Along each side of a delivery robot's cargo bay runs a member that carries the bay's plastic rim and the top of a side panel. Its front end is welded to a cross beam of 20 mm square tube. A second such beam meets its inner side between 372 and 392 mm from that end. M4 screws come down from above at 40, 195 and 346 mm, with no access from below. A body panel curves round the rear end with an inside radius of 37 mm, centred 355 mm from the front end and 2 mm outside the member's centre line. People lean on the rim with 200 N, and the lid's seal allows no more than 1 mm of sag. We build 120 a year.

Sag matters as much as strength here. A 20 × 20 × 1.5 tube in S235, held at both beams 372 mm apart, takes 200 N at mid-span with about 40 MPa at the middle hole and 0.2 mm of sag, well inside the 1 mm.

The length follows from the curved panel. At 392 mm, flush with the rear beam, the outer corner would stand 37.9 mm from the curve's centre and foul its 37 mm radius. I saw the tube to 390 mm, which brings that corner to 35.9 mm and leaves about 1 mm.

Three 6 mm holes in the top wall, countersunk to 7 mm, take flush blind rivet nuts, because nobody can hold a nut inside. They lie on the centre line, so the same piece serves both sides.

The part in CadQuery (millimetres):

```python
"""Top rail. The origin lies in the middle of the tube, 195 behind its front end; y points to the rear and z up."""

import cadquery as cq

TUBE, TUBE_R, HEAVY_WALL = 20, 2, 1.5
MAST_Y, TAIL_Y = -70, 322
SKIN = TUBE / 2  # from a tube's centre line to what is screwed on it: the rivet nuts lie flush
BLOCK_Y = (-20, 286)
RIM_SCREW_Y = 135
TOP_RAIL_L = TAIL_Y - MAST_Y - TUBE_R  # it ends short of the rear panel's round corner
MIDDLE_Y = MAST_Y + SKIN + TOP_RAIL_L / 2
RIVET_NUT_HOLE, RIVET_NUT_HEAD = 6, 7

inside = TUBE - 2 * HEAVY_WALL
bore = cq.Workplane("XY").box(inside, TOP_RAIL_L, inside).edges("|Y").fillet(TUBE_R - HEAVY_WALL)

result = (
    cq.Workplane("XY")
    .box(TUBE, TOP_RAIL_L, TUBE)
    .edges("|Y")
    .fillet(TUBE_R)
    .cut(bore)
    .faces(">Z")
    .workplane(origin=(0, 0, 0))
    .pushPoints([(0, y - MIDDLE_Y) for y in (RIM_SCREW_Y, *BLOCK_Y)])
    .cskHole(RIVET_NUT_HOLE, RIVET_NUT_HEAD, 90, depth=4)  # countersunk for the nut's head
)
```
